After clamping, a pair of locking pliers is freed by one finger on a small lever inside the moving handle. The origin is the lever's rivet, x runs to the handle's end and y out of its open side.

- 3 mm rivet; handle channel 6.7 mm wide inside.
- Locked position: the toggle link's lobe, 6 mm thick, presses at (-14.5, -2.1), and the handle's back offers a rest at (-17, -7.5). The lever is the solid stop between them.
- To release, it must lift the lobe against up to 432 N with a finger force below 100 N.
- It swings 12.5°: the tail stands 9.5° up when locked and goes 3° down when pressed, where the grip stops it at about (68, -0.9).
- Beyond x = 50 it is clear of the channel and may be up to 16 mm wide. It must end before x = 80.
- Bare fingers, oil, rain.
- 200,000 a year.

Leverage comes first. The lobe acts 14.5 mm from the rivet, so a finger at 68 mm needs 432 × 14.5 / 68 = 92 N. The tail therefore runs out to x = 76, close to the end of its room.

The lever is a channel pressed from 1.8 mm sheet, 6.3 mm wide, which leaves 0.4 mm in the handle. Such a narrow U needs a tight bend, so I use S355, which forms easily, and case harden it afterwards against wear from the lobe. Nickel plating protects it.

The nose is shaped to lie on the handle's back with its upper edges level under the lobe when the tail is up. About 85% of the stop force then goes through the nose into the handle's back and the rest into the rivet, so none of it bends the long arm.

Toward the tail the channel flattens into a dished pad, 12 mm wide with rounded corners, which spreads the force on the finger. Plainly cut, its upper edges would be sharp: along the sides they would stand about 1.5 mm above the middle of the dish, at about 60°, and a bare finger presses on them with up to 92 N. The pad's upper edges therefore have a radius of 0.5 mm along both sides and round the tail, coined in the press before hardening and plating. It runs out ahead of x = 60, where the pad turns into the channel.

The model, in FreeCAD:

```python
"""Release lever."""

import math

import FreeCAD as App
import Part
from FreeCAD import Vector

JAW_T = 6.4
CHANNEL = JAW_T + 0.3
PIN_HOLE = 3.2
LEVER_SHEET = 1.8
LEVER_W = CHANNEL - 0.4
LEVER_TAIL, PAD_W, PAD_R = 76, 12, 14
LEVER_ROWS = [(-22, -4.4, LEVER_W), (-10, -4.9, LEVER_W), (4, -4.9, LEVER_W), (43, 0.4, LEVER_W), (51, 1.8, 16), (59, 2.5, 2 * PAD_R), (80, 3.4, 2 * PAD_R)]
NOSE = [(-10, -0.55, 4), (-18, 0.8, 1.5)]  # level when locked
LEVER_SIDE = [(-18, -8), (82, -8), (82, 7.4), (29, 4.2, 60), (-4.5, 4.5, 6), *NOSE]
EDGE_R = 0.5  # of the pad's upper edges, for a bare finger
DISH_AT, DISH_SLOPE, DISH_R = Vector(60, 4.35, 0), Vector(21, 0.9, 0), 12.6  # follows the pad's dish, 0.01 to 0.03 above it


def outline(corners):
    """A face inside straight sides, each corner rounded by its radius."""
    points = [Vector(corner[0], corner[1], 0) for corner in corners]
    count = len(points)
    rounds = []
    for i, corner in enumerate(corners):
        point = points[i]
        radius = corner[2] if len(corner) > 2 else 0
        before = (points[i - 1] - point).normalize()
        after = (points[(i + 1) % count] - point).normalize()
        half = before.getAngle(after) / 2
        length = radius / math.tan(half)
        middle = point + (before + after).normalize() * (radius / math.sin(half) - radius)
        rounds.append((radius, point + before * length, middle, point + after * length))
    edges = []
    for i, (radius, start, middle, end) in enumerate(rounds):
        if radius:
            edges.append(Part.Arc(start, middle, end).toShape())
        edges.append(Part.LineSegment(end, rounds[(i + 1) % count][1]).toShape())
    return Part.Face(Part.Wire(edges))


def prism(corners, width=40):
    return outline(corners).translated(Vector(0, 0, -width / 2)).extrude(Vector(0, 0, width))


def channel_section(x, top, under, width, radius, inset=0):
    low, high = under + inset, top - inset
    side, r = width / 2 - inset, radius - inset
    section = outline([(low, -side, r), (high, -side, r), (high, side, r), (low, side, r)])
    # drawn in XY, stood up in YZ
    section.Placement = App.Placement(Vector(x, 0, 0), App.Rotation(Vector(1, 1, 1), 120))
    return section.OuterWire


def lever_form(inset=0):
    sections = [channel_section(x, 40, under, width, width / 2 - 0.15, inset) for x, under, width in LEVER_ROWS]
    return Part.makeLoft(sections, True, True)


# the room over the dish; its front is a ball, on which the edges' radius runs out
dish_sides = Part.makePolygon([Vector(-DISH_R, 0, 0), Vector(30, 0, 0), Vector(30, DISH_R, 0), Vector(0, DISH_R, 0)])
dish_front = Part.Arc(
    Vector(0, DISH_R, 0),
    Vector(-DISH_R * 0.5**0.5, DISH_R * 0.5**0.5, 0),
    Vector(-DISH_R, 0, 0),
).toShape()
dish = Part.Face(Part.Wire([*dish_sides.Edges, dish_front])).revolve(Vector(0, 0, 0), Vector(1, 0, 0), 360)
slope = App.Rotation(Vector(1, 0, 0), DISH_SLOPE)
dish.Placement = App.Placement(DISH_AT + slope.multVec(Vector(0, DISH_R, 0)), slope)

# the pad's plan, rounded at the tail and along its upper edges
plan = Part.makeBox(LEVER_TAIL + 30, 20, PAD_W, Vector(-30, -10, -PAD_W / 2))
tail_edges = [
    edge
    for edge in plan.Edges
    if edge.CenterOfMass.x > LEVER_TAIL - 0.01 and abs(edge.CenterOfMass.y) < 0.01
]
plan = plan.makeFillet(5.5, tail_edges).cut(dish)
tail = max(plan.Faces, key=lambda face: face.CenterOfMass.x)
upper_edge = max(tail.Edges, key=lambda edge: edge.CenterOfMass.y)
plan = plan.makeFillet(EDGE_R, [upper_edge])  # from the tail it runs on along both sides

pin_hole = Part.makeCylinder(PIN_HOLE / 2, 40, Vector(0, 0, -20))

result = (
    lever_form()
    .cut(lever_form(LEVER_SHEET))
    .common(prism(LEVER_SIDE))
    .common(plan)
    .cut(pin_hole)
    .removeSplitter()
)
Part.show(result)
```
